First reduction shaft of a servo: a small gear that turns on a fixed 2.00 mm pin and carries a thin wheel. Heights in mm from the floor of a round pocket in the deck.

- Pocket: 3.2 across, 0.2 deep. The gear stands in it, and must stay roughly centred while the pin is pressed in from above.
- Thin wheel: height 0.4 to 1.1, put on from below, toothed hole of 12 teeth, module 0.3, 3.88 across the spaces and 3.3 across the tips; 0.04 N m at stall.
- Driven wheel: 48 teeth, module 0.3, shift -0.4, 20 degrees, centres 9.0, height 1.35 to 2.25; ratio 12:48; 21 N.
- A sleeve on the same pin rests on this gear at 2.4.
- 7,600 rpm, greased. Movement of the driven wheel reaches the output divided by 11.4.
- 2,000 a year.

Three short zones fill the 2.4 mm of height. At the bottom a plain foot, 3.0 mm across and 0.3 mm high, drops into the 3.2 mm pocket and centres the gear until the pin is in. Next come teeth turned down to 3.9 mm, which press into the wheel's 3.88 mm hole; a chamfer at their lower end starts the wheel. From 1.1 mm up the teeth have their full 4.44 mm, and the step is the wheel's stop.

One hob, module 0.3 with a shift of +0.4, cuts both toothed zones.

The wall between bore and tooth root is only 0.5 mm, and the teeth carry 21 / (0.9×0.3) = 78 MPa before form factor. Case-hardened 16MnCr5 suits both that and the 0.8 m/s on the pin.

The bore is reamed to 2.04 mm and not ground after hardening. The play of 0.04 mm costs little: 0.04 / 7.2 mm is 0.32 degrees at the driven wheel, or 0.03 at the output. A 0.2 mm lead-in on top receives the pin.

The model, in CadQuery:

```python
"""Gear 1 pinion."""

import math
import cadquery as cq

STAGE_2 = (0.3, 12, 48, 0.4)
PRESSURE_ANGLE, BACKLASH = 20, 0.015  # each gear's teeth are so much thinner
PINION_1_PLAY = 0.04  # its bore is not ground after hardening; this play is 0.03 degrees at the output
FACE_GAP = 0.25
COLLAR_H = 0.1
BREAK = 0.1
SMALL_SEAT_D, SMALL_SEAT_BORE = 3.9, 3.3  # 12-tooth pinions, turned down where they enter their wheels
DECK_Z = 16
FOOT_SEAT_DEPTH = 0.2
PIN_D = 2
BORE_LEAD_IN = 0.2
WHEEL_1_Z, WHEEL_1_T, PINION_1_FOOT_D = 16.2, 0.7, 3
HAT_RIM_T = 0.9
PINION_1_BORE = PIN_D + PINION_1_PLAY
HAT_Z = WHEEL_1_Z + WHEEL_1_T + FACE_GAP
PINION_3_Z = HAT_Z + HAT_RIM_T + FACE_GAP
PINION_1_Z, SLEEVE_Z = DECK_Z - FOOT_SEAT_DEPTH, PINION_3_Z - COLLAR_H
PINION_1_L = SLEEVE_Z - PINION_1_Z
PINION_1_FOOT_H = WHEEL_1_Z - PINION_1_Z


def polar(radius, degrees):
    return radius * math.cos(math.radians(degrees)), radius * math.sin(math.radians(degrees))


def pinion(stage):
    return stage[0], stage[1], stage[3]


def tip_d(gear):
    module, teeth, shift = gear
    return module * (teeth + 2 + 2 * shift)


def root_d(gear):
    module, teeth, shift = gear
    return module * (teeth - 2.5 + 2 * shift)


def half_tooth(gear, radius, thinner):
    """Half the angle that an involute tooth spans at this radius."""
    module, teeth, shift = gear
    pressure = math.radians(PRESSURE_ANGLE)
    roll = math.acos(min(1, module * teeth / 2 * math.cos(pressure) / radius))
    thickness = module * (math.pi / 2 + 2 * shift * math.tan(pressure)) - thinner
    return math.degrees(thickness / (module * teeth) + math.tan(pressure) - pressure - math.tan(roll) + roll)


def gear_plan(gear, z, tip=None, thinner=BACKLASH):
    # Each flank is an arc through three points of its involute
    low, high, pitch = root_d(gear) / 2, (tip or tip_d(gear)) / 2, 360 / gear[1]
    flank = [(r, half_tooth(gear, r, thinner)) for r in (low, (low + high) / 2, high)]
    plan = cq.Workplane("XY", origin=(0, 0, z)).moveTo(*polar(low, -flank[0][1]))
    for k in range(gear[1]):
        rising = [polar(r, k * pitch - half) for r, half in flank]
        falling = [polar(r, k * pitch + half) for r, half in reversed(flank)]
        plan = (
            plan.threePointArc(rising[1], rising[2])
            .threePointArc(polar(high, k * pitch), falling[0])
            .threePointArc(falling[1], falling[2])
            .threePointArc(polar(low, (k + 0.5) * pitch), polar(low, (k + 1) * pitch - flank[0][1]))
        )
    return plan.close()


def end_chamfer(d, size, z, way):
    """The ring that a chamfer takes off the toothed end at z; way is 1 for an upper end, -1 for a lower."""
    return (
        cq.Workplane("XZ")
        .polyline([(d / 2 - size, z), (d / 2 + BREAK, z - way * (size + BREAK)), (d / 2 + BREAK, z)])
        .close()
        .revolve(360, (0, 0, 0), (0, 1, 0))
    )


seat, shoulder = PINION_1_FOOT_H - COLLAR_H, PINION_1_FOOT_H + WHEEL_1_T
result = (
    cq.Workplane("XY")
    .circle(PINION_1_FOOT_D / 2)
    .extrude(seat)
    .union(gear_plan(pinion(STAGE_2), seat, tip=SMALL_SEAT_D).extrude(shoulder - seat))
    .cut(end_chamfer(SMALL_SEAT_D, (SMALL_SEAT_D - SMALL_SEAT_BORE) / 2, seat, -1))
    .union(gear_plan(pinion(STAGE_2), shoulder).extrude(PINION_1_L - shoulder))
    .faces(">Z")
    .workplane(origin=(0, 0, 0))
    .cskHole(PINION_1_BORE, PINION_1_BORE + 2 * BORE_LEAD_IN, 90)
)
```
